- Closes the air end of a 16 mm cylinder and carries the piston's rear stop. Depths count inward from its outer face.
- The outer face rests on a 17 × 1 circlip.
- It sits in a 17 mm bore that is cylindrical from 1.2 to 5.0 mm deep; beyond that it narrows to 16.6 mm. The circlip groove lies at the mouth.
- Seal: O-ring 14.5 × 1.5, which must pass that groove during assembly.
- Stop: a urethane sleeve 8.5 mm outside, 5.7 mm bore and 6 mm long, with its free end at 11.7 mm to meet the piston.
- Air enters from the side at 9.2 mm and must reach the piston.
- Pressure 0.7 MPa; 3,000 a year.

The pressure pushes this part onto its circlip with 227 mm² × 0.7 MPa = 159 N, which is little for a solid disc. I turn it from 6061-T6 bar and anodise it.

The disc is 16.92 mm across, 0.08 mm under its seat, and 5.7 mm thick, so the 6 mm sleeve standing on its inner face ends at 11.7 mm. The O-ring groove runs from 1.6 to 3.6 mm, inside the cylindrical part of the seat. Its 14.6 mm floor leaves 1.2 mm for the 1.5 mm cord, a 20% squeeze. A 30 degree ramp on the inner edge leads the disc in.

A 6 mm nose stretches the 5.7 mm sleeve, so the sleeve holds itself. The nose is 4.5 mm long and leaves 1.5 mm of urethane ahead of the metal. Around the sleeve the chamber stays open for the air.

The model, in CadQuery:

```python
"""Rear cap. Outer face at z = 0, nose toward +z."""

import math
import cadquery as cq

LEAD_IN = 0.3
SEAL_RAMP = 30  # degrees from the axis, where an O-ring passes
BARREL_LENGTH = 54
BARE_STROKE = 15
FRONT_WALL = 4
SEAT_D = 17
CLIP_MARGIN = 1.8
CLIP_THICKNESS = 1
CAP_D, CAP_RAMP = SEAT_D - 0.08, 0.5
CAP_NOSE_D, CAP_NOSE_LENGTH = 6, 4.5  # carries the rear bumper
CAP_GROOVE_D, CAP_GROOVE_AT, CAP_GROOVE_WIDTH = 14.6, 1.6, 2
PISTON_LENGTH = 11.5
SPIGOT_LENGTH = 8
FLANGE_THICKNESS = 1
BUMPER_LENGTH = 6
RAMP_RUN = 1 / math.tan(math.radians(SEAL_RAMP))
SPRING_AT = FRONT_WALL + FLANGE_THICKNESS
SPIGOT_AT = SPRING_AT + BARE_STROKE
PISTON_AT = SPIGOT_AT + SPIGOT_LENGTH
CROWN_AT = PISTON_AT + PISTON_LENGTH
CAP_AT = BARREL_LENGTH - CLIP_MARGIN - CLIP_THICKNESS
CAP_THICKNESS = CAP_AT - CROWN_AT - BUMPER_LENGTH
CAP_LENGTH = CAP_THICKNESS + CAP_NOSE_LENGTH


cap = (
    cq.Workplane("XZ")
    .polyline([(0, 0), (CAP_D / 2, 0), (CAP_D / 2, CAP_THICKNESS - RAMP_RUN * CAP_RAMP), (CAP_D / 2 - CAP_RAMP, CAP_THICKNESS),
               (CAP_NOSE_D / 2, CAP_THICKNESS), (CAP_NOSE_D / 2, CAP_LENGTH), (0, CAP_LENGTH)])
    .close()
    .revolve(360, (0, 0), (0, 1))
    .faces("<Z or >Z").edges("%CIRCLE").chamfer(LEAD_IN)
)
groove = (
    cq.Workplane("XY", origin=(0, 0, CAP_GROOVE_AT))
    .circle(SEAT_D / 2)
    .circle(CAP_GROOVE_D / 2)
    .extrude(CAP_GROOVE_WIDTH)
)

result = cap.cut(groove)
```
